- One of two side plates of a rocker that carries a pair of swivel casters and tilts 1.5 degrees each way.
- Datum: the tilt axis; y runs across, z up.
- Pivot: a dry bush, 14 mm outside, pressed into this part.
- Casters: 90 mm square plates at y ±140, tops at z = 20, fixed under 6 mm pads that this part supports at that height. The plate's inner face is 45.5 mm from the casters' centre line.
- Below each, twin wheels of 75 mm diameter, 56 mm wide and trailing 20 mm, swivel freely. Their tops are level with the axis.
- Above: a fixed steel plate, underside at z = 20, with windows from y 88 to 192 on both sides. It may serve as the tilt stop.
- Load: an estimated 4,850 N on the pair in braking, shared by two side plates.
- Two rockers in a robot: 4,000 a year.

This is a beam loaded at both ends and held in the middle, and it has to pass under a fixed plate and over turning wheels. An outline cut by laser from 8 mm S355 does both.

In the middle it is 35 mm deep, with its crown 2 mm under the fixed plate. From y = 94 it steps up to z = 20 under the window, where the pads are welded on. Its lower edge rises to axis height from y = 125 outward, above the wheels.

The ends run on to y = 207, beyond the window. Their top edges slope by 1.5 degrees, so they land flat on the fixed plate as stops.

The eye is the weakest section. In braking the wheels trail 20 mm behind the casters' centre line, and the middles of the two side plates are 99 mm apart, so the rear plate takes 69.5/99 of the load, or 70%. Each caster puts 1,702 N on it at 140 mm, or 238 N m; over 8 x 35 mm less the 14 mm bore that is about 156 MPa, under half of the 355 MPa at which S355 yields. The eye is chamfered on both faces, so the bush can be pressed in from either side.

CAD program (build123d, mm):

```python
"""Rocker cheek."""

import functools
import math
from build123d import *

WEB_T = 8
SEAT_Z = 95
CASTER_Y = 140
CASTER_PLATE = (90, 6)
ROCK = 1.5
ROCKER_Z = 75
ROCKER_GAP = CASTER_PLATE[0] + 1
ROCKER_PAD = (ROCKER_GAP + WEB_T, CASTER_PLATE[0], 6)
CHEEK_BELLY, CHEEK_NECK, CHEEK_CROWN_Z, CHEEK_HEEL_Y, CHEEK_END_Y = (90, 58), (94, 90), 93, 125, 207
ROCKER_BUSH = (14, 9, 20, 1)
FRONT = (1, 0, 0)
HANGING = (Align.CENTER, Align.CENTER, Align.MAX)


def tan(degrees):
    return math.tan(math.radians(degrees))


def level(z, way=1):
    """A level plane at height z that looks up or down, with x as the piece has it."""
    return Plane(origin=(0, 0, z), x_dir=FRONT, z_dir=(0, 0, way))


def spots(face, points):
    """Places on a level plane at the piece's own x, y; on any other plane at that plane's x, y."""
    flip = -1 if face.z_dir.Z < -0.5 else 1
    return [face.location * Pos(x, flip * y) for x, y in points]


def holes(face, points, d, depth, sink=0.0):
    """Holes into a face, with a 90 degree countersink or lead-in of diameter sink."""
    with Locations(*spots(face, points)):
        Cylinder(d / 2, depth, align=HANGING, mode=Mode.SUBTRACT)
        if sink:
            Cone(d / 2, sink / 2, (sink - d) / 2, align=HANGING, mode=Mode.SUBTRACT)


@functools.cache
def make_rocker_cheek():
    """Drawn flat: x runs across and y is the height over the floor, with the tilt axis at y = 75; the thickness is along z.

    It dips under the fixed plate between the windows and rises to a pad at each caster; its ends land flat under that plate, as the stops.
    """
    def facet(y):
        return y, ROCKER_Z + (SEAT_Z - ROCKER_Z) / math.cos(math.radians(ROCK)) - y * tan(ROCK)

    inner, outer = [CASTER_Y + s * ROCKER_PAD[1] / 2 for s in (-1, 1)]
    step = facet(outer + 1)
    half = [CHEEK_BELLY, (CHEEK_HEEL_Y, ROCKER_Z), (CHEEK_END_Y, ROCKER_Z), facet(CHEEK_END_Y), step, (outer, SEAT_Z), (inner, SEAT_Z), CHEEK_NECK]
    with BuildPart() as cheek:
        with BuildSketch() as outline:
            Polygon(*half, (0, CHEEK_CROWN_Z), *[(-y, z) for y, z in half[::-1]], align=None)
            fillet([outline.vertices().sort_by_distance((s * y, z, 0))[0] for y, z in (step, CHEEK_NECK) for s in (-1, 1)], 3)
        extrude(amount=WEB_T)
        for face in (level(WEB_T), level(0, -1)):
            holes(face, [(0, ROCKER_Z)], ROCKER_BUSH[0], WEB_T, ROCKER_BUSH[0] + 1)
    return cheek.part


result = make_rocker_cheek()
```
